- The wearer turns this piece by a quarter to lock or free a prosthetic knee.
- Datum: the lock valve's axis on the valve block's back face; "up" is along the damper, "out" toward the leg's outer side.
- Valve end: flats 3 mm from the axis above and at both sides, round below with 4.48 mm radius. It has a shoulder 2.5 mm off the face and ends at 5.3 mm. A washer and an M4 screw go on top.
- Stop pin: 3 mm, 9.5 mm above the axis, ending 5.5 mm off the face. It must limit the turn.
- Two dimples in the face, 8.5 mm from the axis: one down and inward at 45 degrees (open), one down and outward (locked). An M4 x 9 ball plunger must drop into them.
- Beside the valve, a cover plate stands 2 mm off the face.
- Turning takes up to 0.2 N m. Open, the handle points down. The quarter turn that locks also screws the valve 0.19 mm inward; the heights above are for the open valve.
- Outdoor use; 200 a year.

Everything here can be cut from one flat plate: eye, stop slot, plunger hole and handle. A laser does that in 3 mm aluminium 7075, and only the M4 thread is added in a jig. Tumbling rounds the edges for the finger, and the piece is anodised against sweat.

- **Thickness.** 3 mm puts the outer face at 5.5 mm, 0.2 mm past the valve's end, so the washer clamps the lever. It also passes above the cover plate, by 0.5 mm when open and 0.31 mm when locked.
- **Eye.** Three straight sides and one round one, with about 0.1 mm of play, keep the handle in line with the valve. But the lever also fits turned over: it then turns the valve the wrong way, and clicks home with the knee still free. So the handle bears the word OUT, 2 mm high, lasered after anodising on the face that points away from the block. For this the lever lies in a nest cut to its outline, which takes it only with that face up. Once the lever is fitted, each knee must be tried: with the handle toward the leg's outer side, it must lock.
- **Slot.** A 3.6 mm wide quarter circle runs on the stop pin. It allows about half a degree past each dimple, so the ball settles before the pin stops the lever.
- **Handle.** It ends 17 mm from the axis, where 0.2 N m takes 12 N of finger force. It is about 6 mm wide at the tip, and widens toward the plunger.

CAD program (build123d, mm):

```python
"""Lock lever, as it lies when open.

X is up along the damper, Y toward the leg's outer side, Z away from the valve block. The origin is on the valve's axis, at the lever's inner face, 2.5 mm off the block.
"""

import math
from build123d import *

def sin(angle):
    return math.sin(math.radians(angle))


def cos(angle):
    return math.cos(math.radians(angle))


def tan(angle):
    return math.tan(math.radians(angle))


def rounded(corners):
    """An outline through corners (u, v) or (u, v, fillet). In an outline, a third number is the radius of the arc that ends there, positive to the left."""
    points = []
    for before, corner, after in zip(corners[-1:] + corners[:-1], corners, corners[1:] + corners[:1]):
        at = Vector(corner[:2])
        back, on = (Vector(before[:2]) - at).normalized(), (Vector(after[:2]) - at).normalized()
        if len(corner) == 2:
            points.append(corner)
            continue
        reach = corner[2] / tan(back.get_angle(on) / 2)
        start, end = at + back * reach, at + on * reach
        points += [(start.X, start.Y), (end.X, end.Y, math.copysign(corner[2], on.cross(back).Z))]
    return points


def outline(points, plane=Plane.XY):
    with BuildSketch(plane) as sketch:
        with BuildLine():
            for a, b in zip(points, points[1:] + points[:1]):
                if len(b) == 3:
                    RadiusArc(a[:2], b[:2], -b[2])
                elif math.dist(a[:2], b) > 1e-6:
                    Line(a[:2], b)
        make_face()
    return sketch.sketch


SPOOL_SEAL_D = 9
STOP_PIN_D = 3
STOP_PIN_R = 9.5
LOCK_TURN = 90
DETENT_R = 8.5
DETENT_ANGLE = 225
BALL_PLUNGER_D = 4  # thread, M
DIMPLES = [(DETENT_R * cos(angle), DETENT_R * sin(angle)) for angle in (DETENT_ANGLE, DETENT_ANGLE - LOCK_TURN)]
LEVER_T = 3
LEVER_R = 14
LEVER_L = 17
LEVER_W = 6
LEVER_FLATS = 6
LEVER_PLAY, LEVER_SLOT = 1.3, STOP_PIN_D + 0.6  # degrees by which the slot's round ends are set in
LEVER_OUTLINE = rounded([(-LEVER_L, -LEVER_W / 2, 2.5), (-8, -12, 4), (LEVER_R, -5, 3), (LEVER_R, LEVER_R, LEVER_R), (-5, LEVER_R, 3), (-8, LEVER_W / 2, 1.5),
                         (-LEVER_L, LEVER_W / 2, 2.5)])
LEVER_EYE_R, LEVER_EYE_Y = SPOOL_SEAL_D / 2 + 0.1, LEVER_FLATS / 2 + 0.1
LEVER_EYE_X = math.sqrt(LEVER_EYE_R**2 - LEVER_EYE_Y**2)
LEVER_EYE = [(-LEVER_EYE_X, -LEVER_EYE_Y, LEVER_EYE_R), (LEVER_EYE_Y, -LEVER_EYE_Y), (LEVER_EYE_Y, LEVER_EYE_Y), (-LEVER_EYE_X, LEVER_EYE_Y)]


def lever_slot():
    """The quarter circle that runs on the stop pin."""
    def at(angle, r, along=0):
        return (r * cos(angle) - along * sin(angle), r * sin(angle) + along * cos(angle))

    start, end, half = LEVER_PLAY, LOCK_TURN - LEVER_PLAY, LEVER_SLOT / 2
    outer, inner = STOP_PIN_R + half, STOP_PIN_R - half
    return [(*at(start, outer), half), (*at(end, outer), outer), (*at(end, STOP_PIN_R, half), half), (*at(end, inner), half), (*at(start, inner), -inner),
            (*at(start, STOP_PIN_R, -half), half)]


with BuildPart() as lever:
    extrude(outline(LEVER_OUTLINE), LEVER_T, dir=(0, 0, 1))
    for opening in (LEVER_EYE, lever_slot()):
        extrude(outline(opening), LEVER_T, dir=(0, 0, 1), mode=Mode.SUBTRACT)
    with Locations(DIMPLES[0]):
        Hole(BALL_PLUNGER_D / 2)

# After anodising, the word OUT, 2 mm high, is lasered on the outer face (Z = LEVER_T), along the handle and centred at X = -12, Y = 0.
result = lever.part
```
